Every robot leaves the factory with a plate that states its type, serial number, year, payload, mass and supply. This brief covers the blank for it.

It goes on a painted, flat steel lid behind the robot's column, where a free field of about 110 × 110 mm lies between a screw head, a hood and a cable opening. The lid must not be drilled for it, since cables lie right underneath. Some twelve lines of text have to be readable from a standing position. The plate meets oil mist, wiping with solvent and the occasional sleeve, and must have no corner that lifts or scratches. No load. 1,500 a year.

Solvent and wiping rule out a paper or film label, so the blank is aluminium sheet, 5052-H32, which doesn't rust and needs no paint.

At 86 × 84 mm it fits the free field with over 20 mm to spare each way. Twelve lines get 84 / 12 = 7 mm each, enough for letters of about 4 mm.

The lid can't be drilled, so the plate has no holes and is glued over its whole back. A thickness of 0.76 mm is stiff enough to stay flat while it is marked and pressed on, and thin enough that a sleeve slides over its edge. The corners are rounded to 3 mm, because a square corner is where a glued plate starts to lift. The laser cuts the outline in one pass, and tumbling takes off the burr.

The part in FreeCAD (millimetres):

```python
"""Rating plate."""

import FreeCAD as App
import Part
from FreeCAD import Vector

LABEL_SHEET = 0.76
RATING_PLATE = (86, 84)

width, height = RATING_PLATE
plate = Part.makeBox(width, height, LABEL_SHEET, Vector(-width / 2, -height / 2, 0))
corners = [e for e in plate.Edges if e.BoundBox.ZLength > LABEL_SHEET / 2]

result = plate.makeFillet(3, corners)
Part.show(result)
```
